- A steel roof is bolted to the house along both long walls. This part gives the bolts of one wall their threads inside the closed eave, where no spanner reaches.
- Datum: outer face of the wall, underside of the eave's 2 mm bottom sheet, midpoint of the bolt row.
- Four M12 x 30 bolts come from below, 62 inward of the wall face, 1380 apart. Their heads bear 2 below the datum.
- The sheet is flat from 70 outside the wall face to 80 inside it, then bends up. A lip hangs 46 above the sheet. Along the wall it is clear for 2400 each way.
- Wind lifts each bolt with about 1.7 kN. The thin sheet must not buckle between bolts.
- Outdoor air, painted roof.
- 400 a year.

Four loose nuts would each need holding and would leave the 2 mm sheet soft between them. One continuous bar gives all four threads at a fixed pitch and stiffens the eave.

I saw it from 35 x 12 mild steel flat, then drill and tap it M12. At 12 mm thick the thread is as long as the bolt's diameter, far more than 1.7 kN needs. The bolt passes right through, so dirt in the thread is pushed out.

Centred on the bolts, a 35 mm bar reaches 79.5 mm from the wall face. It therefore lies flat, half a millimetre short of where the sheet starts to bend. It runs 35 mm past each end bolt, 4210 mm in all. Mild steel can be welded to the eave and painted with it.

The part in build123d (millimetres):

```python
"""Roof nut bar.

The origin is the middle of the bar's underside, 62 inward of the brief's datum and 2 above it. Y runs along the wall, Z up.
"""

from build123d import *

NUT_BAR_W = 35
NUT_BAR_T = 12
ROOF_BOLTS, ROOF_BOLT_PITCH = 4, 1380
UP = (0, 0, 1)
RIGHT = (1, 0, 0)
IN = (0, 1, 0)
CUT = Mode.SUBTRACT


def row(count, pitch, middle=0):
    return [middle + (i - (count - 1) / 2) * pitch for i in range(count)]


def grid(us, vs):
    return [(u, v) for u in us for v in vs]


def plane(axis, at):
    """Square to an axis. Sketches on it are in (y, z), (x, z) or (x, y)."""
    return {"X": Plane.YZ.offset(at), "Y": Plane.XZ.offset(-at), "Z": Plane.XY.offset(at)}[axis]


def prism(sketch, axis, span, mode=Mode.ADD):
    """Extrudes a sketch over a span of an axis."""
    extrude(plane(axis, min(span)) * sketch, amount=max(span) - min(span), dir={"X": RIGHT, "Y": IN, "Z": UP}[axis], mode=mode)


def circles(d, spots=((0, 0),)):
    with BuildSketch() as s:
        with Locations(*spots):
            Circle(d / 2)
    return s.sketch


def rectangles(w, h, spots=((0, 0),), r=0):
    with BuildSketch() as s:
        with Locations(*spots):
            RectangleRounded(w, h, r) if r else Rectangle(w, h)
    return s.sketch


def holes(d, axis, span, spots=((0, 0),)):
    prism(circles(d, spots), axis, span, CUT)


count = ROOF_BOLTS
pitch = ROOF_BOLT_PITCH

with BuildPart() as p:
    prism(rectangles(NUT_BAR_W, (count - 1) * pitch + 2 * NUT_BAR_W), "Z", (0, NUT_BAR_T))
    holes(12, "Z", (0, NUT_BAR_T), grid([0], row(count, pitch)))

result = p.part
```
